Background: a robot's clear equipment box is closed by a lid that also carries a laptop and a sensor head, 2.2 kg together. One lid is needed. The datum is the box's middle, with x right and y forward.

- The box is 305 x 188 outside, with 5 mm walls.
- The laptop stands on three pads, 68 x 32, centred at (-78, -85), (78, -85) and (46, 88).
- Tyres rise past the lid on both sides, from x ±157.8 outward.
- Two hinge leaves lie under it, with M3 holes at x ±103.5 and ±119.5, y 104.25. The leaves are 1 mm thick, and the heads are deeper.
- The pin is at y 95.75. Open at 80 degrees, the lid must lean on a ledge 50 mm from the pin.
- Four leads side by side, 14 mm in all, leave the box at the left near y 78 with the lid shut.
- With the head looking 20 degrees up, its tail and leads reach back to y -138 and need shelter.
- The box's contents stay visible.

All three pads lie across the front or rear wall, so the laptop's weight goes straight into the box and 5 mm clear acrylic is enough. No edge is cemented, so the lid can be laser-cut. The hinge holes are then drilled and countersunk from below to 5.2 mm, which keeps the deep screw heads from wedging the sheet.

The plate is 305 wide, leaving 5.3 mm to each tyre. It runs from y -146 to 152. The rear overhang reaches past the sensor head's tail, so the lid's edge meets a wall first when the robot backs up. Only with the head near its upper limit does the ranger's soft lead stand out, by about 5 mm. The front overhang reaches 56 beyond the pin, 6 more than the ledge needs.

For the leads there is a notch in the left edge, 20 long and 15 deep. The side wall fills its outer 5 mm, so a 10 mm opening remains. Its inner corners have a 3 mm radius. The plate's own corners are rounded to 50.

CAD program (OpenSCAD, mm):

```openscad
// Lid. The origin is the middle of the plate's underside, 3 mm forward of the box's middle; z is up.

$fn = 96;
eps = 0.01;

SHEET = 5;
BOX_W = 305;
BOX_L = 188;
LID_L = 298;
LID_R = 50;
LID_Y = 3;
// lets the harness out of the box
NOTCH_Y = 78;
NOTCH_W = 20;
NOTCH_DEPTH = 15;
NOTCH_R = 3;
M3_CLEAR = 3.4;
KNUCKLE = 3.5;
HINGE_HOLE_OUT = 8.5;
HINGE_HOLE_PITCH = 16;
HINGE_X = 111.5;
HINGE_Y = BOX_L / 2 + KNUCKLE / 2;
HINGE_BOLT_XS = [for (side = [-1, 1], k = [-1, 1]) side * HINGE_X + k * HINGE_HOLE_PITCH / 2];
HEAD_RELIEF = 5.2;  // countersink in the acrylic for the part of the head behind the leaf
LID_HOLES = [for (x = HINGE_BOLT_XS) [x, HINGE_Y + HINGE_HOLE_OUT - LID_Y]];

module rounded_rectangle(w, l, r) {
    offset(r = r)
        square([w - 2 * r, l - 2 * r], center = true);
}

// Through hole with a 90 degree countersink in the underside
module countersunk_hole() {
    translate([0, 0, -eps]) {
        cylinder(d = M3_CLEAR, h = SHEET + 2 * eps);
        cylinder(r1 = HEAD_RELIEF / 2 + eps, r2 = M3_CLEAR / 2,
                 h = (HEAD_RELIEF - M3_CLEAR) / 2 + eps);
    }
}

module lid() {
    difference() {
        linear_extrude(SHEET)
            difference() {
                rounded_rectangle(BOX_W, LID_L, LID_R, $fn = 240);
                translate([-BOX_W / 2, NOTCH_Y - LID_Y])
                    rounded_rectangle(2 * NOTCH_DEPTH, NOTCH_W, NOTCH_R);
            }
        for (p = LID_HOLES)
            translate(p)
                countersunk_hole();
    }
}

lid();
```
